- 282,000 a year: the hinge pin between two nylon links of a small robot's track.
- The hinge is 42 mm long, measured from the track's inner edge, where the pin enters. Nothing may stick out at the other end.
- The first knuckle is 5.8 long with a 1.3 bore and a short lead-in. It must hold the pin against turning and creeping out.
- Beyond it, knuckles of the same link (bore 1.3) alternate with fingers of the next (bore 1.4), which must turn freely.
- During assembly the next hole may lie up to 0.35 off line.
- The knuckles are 3 mm in outside diameter, and the frame is 6.5 mm from the entry side.
- Track pull is 7.8 N at stall. Dry indoor use.

Strength hardly matters here: 7.8 N on one section of 1.2 mm wire is 7 MPa in shear. Holding and threading the pin decide its shape.

Cold-heading steel C10C wire suits the quantity. Two blows form the point, neck and head, and a cross knurl is rolled on the neck. Blackening and oil keep rust off.

The 1.2 mm shank turns freely in the fingers. The knurl is 4 mm long and stays within the first knuckle. It has a mean diameter of 1.32 mm in a 1.3 mm bore, so it barely stretches the nylon, while crests of 1.42 mm bite in by 0.06 mm a side. The point tapers to 0.6 mm and so finds a 1.3 mm hole that lies 0.35 mm off. A 2.3 mm head stops the pin and stays within the knuckle's outline. At 41.8 mm long, its tip ends 0.2 mm inside the hinge.

The model, in CadQuery:

```python
"""Track pin."""

import cadquery as cq

PIN_D, PIN_L, PIN_HEAD_D, PIN_HEAD_H, PIN_HEAD_ROUND = 1.2, 41.8, 2.3, 0.6, 0.25  # goes in from the inner edge
PIN_POINT_D, PIN_POINT_L = 0.6, 0.8  # finds a hole that lies 0.35 off
PIN_KNURL_D, PIN_KNURL_L = 1.32, 4  # a cross knurl whose crests of 1.42 bite into the long inner knuckle; it is drawn at its mean diameter

pin = (
    cq.Workplane("XZ")
    .moveTo(0, -PIN_L)
    .lineTo(PIN_POINT_D / 2, -PIN_L)
    .lineTo(PIN_D / 2, -PIN_L + PIN_POINT_L)
    .lineTo(PIN_D / 2, -PIN_KNURL_L)
    .lineTo(PIN_KNURL_D / 2, -PIN_KNURL_L)  # knurled, to grip the inner knuckle
    .lineTo(PIN_KNURL_D / 2, 0)
    .lineTo(PIN_HEAD_D / 2, 0)
    .lineTo(PIN_HEAD_D / 2, PIN_HEAD_H)
    .lineTo(0, PIN_HEAD_H)
    .close()
    .revolve(360, (0, 0, 0), (0, 1, 0))
    .faces(">Z")
    .edges()
    .fillet(PIN_HEAD_ROUND)
)

result = pin
```
